Core of a small steering servo; gears run above it, electrics hang below. Datum: middle of the footprint, z = 0 at the servo's floor.
- Covers meet it at z 2.0 and 16.6, 35.8 x 15.3 mm; four 1.6 mm screws pass through on 32.2 x 11.7.
- Motor: 12 mm can, face at z 14.3, x -9.55, 4 mm nose, two 1.4 mm holes 8.5 apart; its 3.2 mm pinion reaches z 16.15.
- Steel gear pins: 1.4 mm at x -2.15 from z 11.85; 1.2 mm at x -9.85 from z 16.55, its gear resting at z 18.08.
- First wheel: 12.7 mm, on the 1.4 mm pin, z 15.25 to 16.15.
- Output gear: 4.08 mm bore at x 6.5, z 22.55 to 24.45, up to 56 N sideways. A 12.3 mm wheel on the 1.4 mm pin passes at z 19.45 to 22.1.
- Potentiometer: 9.5 mm, below the output, face at z 14.3, 1.5 mm shaft upward; an ear for a 1.6 mm screw lies 6.6 mm from its axis toward +x, top at z 10.5.
- Control board: 17.2 x 12.7 mm, middle at x 5.5, upper face seated at z 8.3. Lead grommet: neck 6 mm wide, through the end wall at x 17.9, z 2 to 5.
- Gear centres within 0.03 mm; dry dust; 200,000 a year; slides are dear.

Gear centres within 0.03 mm ask for a stiff plastic that hardly swells, so I mould it in PBT with 30% glass. A deck at z 14.3 to 15.1 separates gears from electrics, and everything draws up or down.

The 1.2 mm pin stands almost over the motor, so it needs a bridge. Its roof is 1.65 mm thick, and a core through the 4.02 mm nose hole forms its underside. The bridge is open toward the first wheel.

The output gear runs on a 4 mm hollow post. Its load acts 8.4 mm above the deck, and an unbraced post would lean about 0.08 mm. Three buttresses hold it up to z 22.1; the fourth side is left to the passing wheel.

The pin seats are 0.015 mm under size for a press fit. Two pegs enter the motor's holes and take its torque. The nose hole, with 0.01 mm a side, centres the motor; ribs with a lead-in, 0.05 mm clear a side, steady the can. A ring and a screw hold the potentiometer.

CAD program (build123d, mm):

```python
"""Middle case."""

import math
from build123d import *

LENGTH, WIDTH = 35.8, 15.3
WALL, DRAFT = 1.05, 0.5
LOWER_SEAM, UPPER_SEAM = 2.0, 16.6
FIT, LIP_FIT = 0.05, 0.02  # a side: at pockets, and at the lips that locate the gear cover
LEAD_IN = 0.3
RIB = 0.9
CASE_CORNER = 1.3
DECK_Z, DECK_THICK = 15.1, 0.8
LIP_HEIGHT, LIP_THICK, END_LIP = 0.8, 0.8, 6.0
SIDE_LIPS = ((-13.6, -5.7), (1.7, 13.6))  # broken where gear 1 reaches the wall
BRIDGE_D, BRIDGE_REACH, BRIDGE_UNDER, BRIDGE_Z = 6.0, 0.9, 16.4, 18.05
POST_D, POST_JOURNAL_D, POST_BORE = 4.25, 4.0, 2.0
BUTTRESS, BUTTRESS_TOP_R, BUTTRESS_REACH = 1.2, 3.2, 9.0
MOTOR_RIB_Z, PIN_BOSS_D = 9.5, 3.2
BOARD_RIB_X = (-1.5, 12.0)
SCREW_PITCH = (32.2, 11.7)
CORNER_BOSS_R = 1.8
SCREW_D = 1.6
CLEAR_D = 1.8
PILOT_D = 1.36
STAGES = (
    (0.3, 8, 41, -0.3, 0.9),
    (0.3, 10, 41, -0.35, 1.3),
    (0.4, 9, 28, 0.4, 2.65),
    (0.5, 10, 23, 0.53, 4.3),
)
OUTPUT_X = 6.5
OUTPUT_CENTRES, PIN_CENTRES, MOTOR_CENTRES = 8.65, 7.7, 7.4  # the moulds must hold these to 0.03
MIDDLE_X = OUTPUT_X - OUTPUT_CENTRES
FAR_X, MOTOR_X = MIDDLE_X - PIN_CENTRES, MIDDLE_X - MOTOR_CENTRES
MIDDLE_PIN_D = 1.4
MIDDLE_PIN_Z = 11.85
FAR_PIN_D = 1.2
FAR_PIN_Z = 16.55
PIN_PRESS = 0.015
PIN_CHAMFER = 0.1
THRUST = 0.12
GREASE = 0.03
WHEEL_GAP = 0.45
UNDERSIDES = (
    (3.0, 7.0, 0.3, 5.0),
    (2.6, 9.6, 0.5, 8.2),
    (3.2, 8.2, 0.3, 5.7),
)
GEAR_2_RIM = UNDERSIDES[1][2]  # the rim hangs down round the bridge
GEAR_2_Z = BRIDGE_Z + GREASE
GEAR_3_Z = GEAR_2_Z - GEAR_2_RIM + STAGES[1][4] + WHEEL_GAP
WHEEL_Z = GEAR_3_Z + THRUST + STAGES[2][4] + WHEEL_GAP
RECESS = 1.9
POST_Z = WHEEL_Z + RECESS - GREASE
UNDER_DECK = DECK_Z - DECK_THICK
MOTOR_D = 12
NOSE_D = 4.0
NOSE_PLAY = 0.02
PEG_D, PEG, PEG_PITCH = 1.3, 0.6, 8.5  # two pegs in the holes of the motor's face take its torque
POT_D, POT_HEIGHT, POT_BASE, POT_POCKET = 9.5, 4.8, 1.0, 2.5
POT_EAR_X = 6.6
BOARD_THICK = 0.8
BOARD_Z = 7.5
NECK = (6.0, 3.0)
UP = (Align.CENTER, Align.CENTER, Align.MIN)
DOWN = (Align.CENTER, Align.CENTER, Align.MAX)


def level(z):
    return Plane.XY.offset(z)


def drafted(height):
    """How far a drafted wall leans in over that height."""
    return height * math.tan(math.radians(DRAFT))


def corner_plan(radius):
    """Four blocks that run out from the screws to the corners of the case."""
    with BuildSketch(mode=Mode.PRIVATE) as plan:
        with GridLocations(SCREW_PITCH[0] + 2 * radius, SCREW_PITCH[1] + 2 * radius, 2, 2):
            RectangleRounded(4 * radius, 4 * radius, radius)
    return plan.sketch


def room_plan(inset, boss=CORNER_BOSS_R):
    """The inside of the case, between its walls and the four screw bosses."""
    with BuildSketch(mode=Mode.PRIVATE) as plan:
        Rectangle(LENGTH - 2 * inset, WIDTH - 2 * inset)
        add(corner_plan(boss), mode=Mode.SUBTRACT)
    return plan.sketch


def drafted_room(mouth, top):
    """The same, as a core that draws downward."""
    with BuildPart(mode=Mode.PRIVATE) as room:
        with BuildSketch(level(mouth)):
            Rectangle(LENGTH - 2 * WALL, WIDTH - 2 * WALL)
        extrude(amount=top - mouth, taper=DRAFT)
        with BuildSketch(level(top)):
            add(corner_plan(CORNER_BOSS_R + drafted(top - mouth)))
        extrude(amount=mouth - top, taper=DRAFT, mode=Mode.SUBTRACT)
    return room.part


def output_post():
    """It stands on the deck, and is braced right up to its journal by three buttresses"""
    shank, braced = WHEEL_Z - THRUST - DECK_Z, WHEEL_Z - WHEEL_GAP - DECK_Z
    with BuildPart(mode=Mode.PRIVATE) as post:
        with BuildSketch():
            Rectangle(BUTTRESS, WIDTH - 2 * WALL - LIP_THICK)
            Rectangle(BUTTRESS_REACH, BUTTRESS, align=(Align.MIN, Align.CENTER))
        extrude(amount=braced, taper=DRAFT)
        Cone(BUTTRESS_REACH + WALL, BUTTRESS_TOP_R, braced, align=UP, mode=Mode.INTERSECT)
        Cone(POST_D / 2, POST_D / 2 - drafted(shank), shank, align=UP)
        Cylinder(POST_JOURNAL_D / 2, POST_Z - DECK_Z, align=UP)
        chamfer(post.edges().group_by(Axis.Z)[-1], 0.2)
    return post.part


inner_x, inner_y = LENGTH / 2 - WALL, WIDTH / 2 - WALL
pocket = MOTOR_D / 2 + FIT
board_seat = BOARD_Z + BOARD_THICK
with BuildPart() as case:
    with BuildSketch(level(LOWER_SEAM)):
        RectangleRounded(LENGTH, WIDTH, CASE_CORNER)
    extrude(amount=UPPER_SEAM - LOWER_SEAM, taper=DRAFT)
    add(drafted_room(LOWER_SEAM, UNDER_DECK), mode=Mode.SUBTRACT)
    # gear deck, and the rim that locates the gear cover
    with BuildSketch(level(DECK_Z)):
        add(room_plan(WALL + LIP_FIT))
    extrude(amount=UPPER_SEAM - DECK_Z, mode=Mode.SUBTRACT)
    with BuildSketch(level(DECK_Z)):
        for x0, x1 in SIDE_LIPS:
            with Locations(((x0 + x1) / 2, 0)):
                with GridLocations(0, 2 * (inner_y - LIP_FIT) - LIP_THICK, 1, 2):
                    Rectangle(x1 - x0, LIP_THICK)
        with GridLocations(2 * (inner_x - LIP_FIT) - LIP_THICK, 0, 2, 1):
            Rectangle(LIP_THICK, END_LIP)
    extrude(amount=UPPER_SEAM + LIP_HEIGHT - DECK_Z)
    chamfer([e for e in case.edges().group_by(Axis.Z)[-1]
             if abs(e.center().X) > inner_x - FIT or abs(e.center().Y) > inner_y - FIT], LEAD_IN)
    # bridge over the motor pinion, open toward gear 1, and the post that carries the output gear
    with BuildSketch(level(DECK_Z)):
        with Locations((MOTOR_X, 0)):
            Circle(BRIDGE_D / 2)
        with Locations((MOTOR_X + BRIDGE_REACH + BRIDGE_D / 2, 0)):
            Rectangle(BRIDGE_D, BRIDGE_D, mode=Mode.SUBTRACT)
    extrude(amount=BRIDGE_Z - DECK_Z)
    with Locations((OUTPUT_X, 0, DECK_Z)):
        add(output_post())
    with Locations((MIDDLE_X, 0, DECK_Z)):  # gear 1 runs on this pad
        Cylinder(UNDERSIDES[0][0] / 2, THRUST, align=UP)
    # motor pocket: a partition with the middle pin's boss, and three ribs, led in by one cone; two pegs key the motor
    with BuildSketch(level(UNDER_DECK)):
        with Locations((MOTOR_X + pocket + WALL / 2, 0)):
            Rectangle(WALL, WIDTH - WALL)
        with Locations((MOTOR_X, 0)):
            with GridLocations(0, 2 * pocket + WALL, 1, 2):
                Rectangle(WALL, WALL)
        with Locations((MOTOR_X - pocket - WALL, 0)):
            Rectangle(2 * WALL, WALL)
    extrude(amount=MOTOR_RIB_Z - UNDER_DECK, taper=DRAFT)
    with BuildSketch(level(UNDER_DECK)):
        with Locations((MIDDLE_X, 0)):
            Circle(PIN_BOSS_D / 2)
        with Locations((MOTOR_X, 0)):
            Rectangle(2 * pocket + WALL, WIDTH, mode=Mode.SUBTRACT)
    extrude(amount=MIDDLE_PIN_Z - RIB - UNDER_DECK, taper=DRAFT)
    with Locations((MOTOR_X, 0, MOTOR_RIB_Z)):
        Cone(pocket + LEAD_IN, pocket, 3 * LEAD_IN, align=UP, mode=Mode.SUBTRACT)
    with BuildSketch(level(UNDER_DECK)):
        with Locations((MOTOR_X, 0)):
            with GridLocations(0, PEG_PITCH, 1, 2):
                Circle(PEG_D / 2)
    extrude(amount=-PEG, taper=10)
    # four ribs seat the board
    with BuildSketch(level(UNDER_DECK)):
        with Locations(*[(x, 0) for x in BOARD_RIB_X]):
            with GridLocations(0, 2 * inner_y - WALL / 2, 1, 2):
                Rectangle(WALL, 1.5 * WALL)
    extrude(amount=board_seat - UNDER_DECK, taper=DRAFT)
    # potentiometer pocket, and the boss for its screw
    ear_z = UNDER_DECK - POT_HEIGHT + POT_BASE
    with Locations((OUTPUT_X, 0, UNDER_DECK)):
        Cylinder(POT_D / 2 + FIT + RIB, POT_POCKET, align=DOWN)
        Cylinder(POT_D / 2 + FIT, POT_POCKET, align=DOWN, mode=Mode.SUBTRACT)
    with Locations((OUTPUT_X, 0, UNDER_DECK - POT_POCKET)):
        Cone(POT_D / 2 + FIT + LEAD_IN, POT_D / 2 + FIT, LEAD_IN, align=UP, mode=Mode.SUBTRACT)
    with Locations((OUTPUT_X + POT_EAR_X, 0, ear_z)):
        Cone(SCREW_D, SCREW_D + drafted(UNDER_DECK - ear_z), UNDER_DECK - ear_z, align=UP)
        Cone(PILOT_D / 2 + 0.02, PILOT_D / 2 - 0.02, UNDER_DECK - ear_z, align=UP, mode=Mode.SUBTRACT)
    # holes: motor nose, potentiometer shaft (well clear of it), case screws
    with Locations((MOTOR_X, 0, UNDER_DECK)):
        Cylinder((NOSE_D + NOSE_PLAY) / 2, BRIDGE_UNDER - UNDER_DECK, align=UP, mode=Mode.SUBTRACT)
        Cone(NOSE_D / 2 + 0.15, NOSE_D / 2, 0.15, align=UP, mode=Mode.SUBTRACT)
    with Locations((OUTPUT_X, 0, UNDER_DECK)):
        Cone(POST_BORE / 2, POST_BORE / 2 - drafted(POST_Z - UNDER_DECK), POST_Z - UNDER_DECK, align=UP, mode=Mode.SUBTRACT)
        Cone(POST_BORE / 2 + LEAD_IN, POST_BORE / 2 - LEAD_IN, 2 * LEAD_IN, align=UP, mode=Mode.SUBTRACT)
    height = UPPER_SEAM - LOWER_SEAM
    with Locations(level(LOWER_SEAM)):
        with GridLocations(*SCREW_PITCH, 2, 2):
            Cone(CLEAR_D / 2 + drafted(height), CLEAR_D / 2, height, align=UP, mode=Mode.SUBTRACT)
    # press seats of the gear pins; the far one runs through the bridge, and narrows to stop the pin on its chamfer
    for x, d, floor, mouth in ((MIDDLE_X, MIDDLE_PIN_D, MIDDLE_PIN_Z, DECK_Z + THRUST), (FAR_X, FAR_PIN_D, FAR_PIN_Z, BRIDGE_Z)):
        with Locations((x, 0, floor)):
            Cone(d / 2 - PIN_CHAMFER, (d - PIN_PRESS) / 2, PIN_CHAMFER - PIN_PRESS / 2, align=UP, mode=Mode.SUBTRACT)
        with Locations((x, 0, mouth)):
            Cylinder((d - PIN_PRESS) / 2, mouth - floor - PIN_CHAMFER + PIN_PRESS / 2, align=DOWN, mode=Mode.SUBTRACT)
            Cone(d / 2 - PIN_CHAMFER, d / 2 + PIN_CHAMFER, 2 * PIN_CHAMFER, align=DOWN, mode=Mode.SUBTRACT)
    with Locations((FAR_X, 0, BRIDGE_UNDER)):
        Cylinder(FAR_PIN_D / 2 - PIN_CHAMFER, FAR_PIN_Z - BRIDGE_UNDER, align=UP, mode=Mode.SUBTRACT)
    # notch for the grommet
    with Locations((LENGTH / 2, 0, LOWER_SEAM)):
        Box(3 * WALL, *NECK, align=UP, mode=Mode.SUBTRACT)

result = case.part
```
